Design the stop that keeps a safe's bolt slide locked until a solenoid lifts it. Heights are in mm below the shelf that it rests on.

Two plates guide it, at 0 to 2 and 7.5 to 9.5, with 8.4 holes. The slide's edge has a toe, 2 high and 1.5 long, between 14 and 16, and waits 2 from an 8 mm stop. When forced it pushes sideways with 240 N; the stop must then not be jarred upward. Lifted by 4.5, it must clear the slide.

Above the shelf, a 5.5 mm plunger reaches down to 0.2 below it, and is joined by a 2 mm cross pin, 10 long, 2.5 above the shelf. A disc on the plunger sits 5.2 above. Plunger and pin weigh 6.2 g. The return spring is set to twice the total moving weight, and the coil may pull as little as 0.38 N. 50,000 a year.

Weight rules this part, since each gram counts three times: once as weight, twice as spring. It is a cap of C10C, 8 mm across, with a 6.2 mm bore 17 mm deep. At 5.4 g it needs 0.34 N to start. Bored only as deep as the plunger reaches, it would need 0.42 N, more than the coil may give.

The tip ends at 17.5 mm, so it blocks the slide by 3.5 mm and clears it by 1 mm when lifted by 4.5 mm. If the plunger moves 4.5 mm, the pin's play takes 0.2 mm of that and leaves 0.8 mm. A groove 3.2 mm wide and 0.8 mm deep lets the toe in. The 1 mm lip below it then catches under the toe after 0.5 mm of rise. At the lower guide the hollow section sees about 49 MPa.

A collar, 10 mm across and 5 mm high, rests on the shelf and stays under the disc. The pin's hole is 2.2 mm, a loose fit.

It is cold-headed. The tip is then faced and the groove turned, which holds the blocking length. Nickel plating finishes it.

The part in OpenSCAD (millimetres):

```openscad
// Blocker. A light hollow cap that hangs on the plunger and stands in the slide's way.
//
// It is drawn upside down: z = 0 is the shelf's face, and z counts downward to the tip.

$fn = 96;

PLATE_T = 2;
BLOCKER_D = 8;
BLOCKER_BORE = 6.2;
BLOCKER_HOLLOW = 17;
COLLAR_D = 10;
COLLAR_T = 5;
STROKE = 4.5;
OVERLAP = 3.5;
CATCH_LIP = 1;
CATCH_W = 3.2;
CATCH_D = 6.4;
SHELF_PITCH = 7.5;
BLOCKER_RISE = SHELF_PITCH + PLATE_T + OVERLAP + STROKE;
LINK_D = 2;
LINK_HOLE = 2.2;
LINK_DROP = 2.5;

LINK_HOLE_Z = -LINK_DROP - (LINK_HOLE - LINK_D) / 2;
CATCH_Z = BLOCKER_RISE - CATCH_LIP - CATCH_W;

COLLAR_FILLET = 0.4;
STEM_FILLET = 0.3;
BORE_FILLET = 1.5;

// Section through the axis of a round bar from z0 to z1, with rounded ends.
module bar_section(d, z0, z1, r) {
    offset(r = r) offset(delta = -r)
        translate([-d / 2, z0]) square([d, z1 - z0]);
}

module collar() {
    bar_section(COLLAR_D, -COLLAR_T, 0, COLLAR_FILLET);
}

// The stem's lower end is buried in the collar.
module stem() {
    bar_section(BLOCKER_D, -COLLAR_T / 2, BLOCKER_RISE, STEM_FILLET);
}

// The bore's lower end runs out past the collar, so only its top is rounded.
module bore() {
    bar_section(BLOCKER_BORE, -COLLAR_T - 2 * BORE_FILLET,
                BLOCKER_HOLLOW - COLLAR_T, BORE_FILLET);
}

module catch() {
    translate([CATCH_D / 2, CATCH_Z])
        square([BLOCKER_D - CATCH_D / 2, CATCH_W]);
}

module link_hole() {
    translate([0, 0, LINK_HOLE_Z]) rotate([90, 0, 0])
        cylinder(d = LINK_HOLE, h = 2 * COLLAR_D, center = true);
}

module blocker() {
    difference() {
        rotate_extrude() intersection() {
            difference() {
                union() {
                    collar();
                    stem();
                }
                bore();
                catch();
            }
            // Half of the section, on one side of the axis
            translate([0, -2 * COLLAR_T])
                square([COLLAR_D, BLOCKER_RISE + 3 * COLLAR_T]);
        }
        link_hole();
    }
}

blocker();
```
